A mast on an underwater vehicle has a domed boss with a 16 mm round well in it, through which one fixing screw is reached; this cap closes the well and completes the dome. At the well's floor lies a 15 mm washer under an M4 button head, 7.6 mm across and 2.2 mm high, and the dome is a sphere of 11.5 mm radius centred 1.5 mm above the washer's top. It sees sea water at up to 1.0 MPa and only light drag, must come out for service without harm to the mast, and is needed 25 times a year.

The cap carries no load worth counting. Its shape follows the dome, and what remains to decide is how it sits, floods and comes out.

It is 15.8 mm across, which leaves 0.1 mm all round in the well, and it stands on the washer in a bead of soft sealant. Inside, a 12 mm hollow clears the screw head. The wall round it is 1.9 mm. A 2 mm hole through the crown lets water in, so the pressure is equal on both sides and can't crush it. The same hole takes a small hook, which pulls the cap out against the sealant.

I print it in ASA, standing on its rim, and paint only its dome. A coat of 0.05 mm on the cap's side and another on the well's wall would fill the 0.1 mm gap, so both are masked. A print can also err by 0.1 mm or more, so I ease the side with abrasive paper until the cap drops in freely. The hollow closes in a steep cone toward the hole, 6 mm up over 5 mm in, so the roof needs no support inside. The rim's lower edge is chamfered to find the well.

CAD program (build123d, mm):

```python
"""Boss cap. Closes the mast's domed boss; a hook in its flood hole lifts it out.

Z points up from the axis of the vehicle's hull; the washer's top, on which the cap stands, is at 104.5.
"""

import math
from build123d import *

HULL_R = 95
EDGE = 0.5  # lead-in chamfers
STUD_HEIGHT = 8
STUD_TOP = HULL_R + STUD_HEIGHT
FOOT_TOP = STUD_TOP + 4
FOOT_FLOAT = 0.5
FOOT_WASHER = (4.3, 15, 1.5)
FOOT_RECESS_D = FOOT_WASHER[1] + 2 * FOOT_FLOAT
MAST_BOSS_R = 11.5
BOSS_CAP_Z = STUD_TOP + FOOT_WASHER[2]  # the top of the screw's washer, on which the cap stands in a bead of soft sealant


def half_section(points, plane=Plane.XY):
    """A face to revolve, through (radius, length) points; a third number is the radius of the arc that ends there."""
    with BuildSketch(plane) as sketch:
        with BuildLine():
            for a, b in zip(points, points[1:] + points[:1]):
                RadiusArc(a[:2], b[:2], b[2]) if len(b) == 3 else Line(a[:2], b)
        make_face()
    return sketch.sketch


r, hole, hollow = FOOT_RECESS_D / 2 - 0.1, 1, 6
rim, crown = (FOOT_TOP - 1 + math.sqrt(MAST_BOSS_R**2 - x**2) for x in (r, hole))
with BuildPart() as piece:
    revolve(half_section([(hollow, BOSS_CAP_Z), (r - EDGE, BOSS_CAP_Z), (r, BOSS_CAP_Z + 1), (r, rim), (hole, crown, -MAST_BOSS_R),
                          (hole, BOSS_CAP_Z + 10), (hollow, BOSS_CAP_Z + 4)], Plane.XZ), Axis.Z)

result = piece.part
```
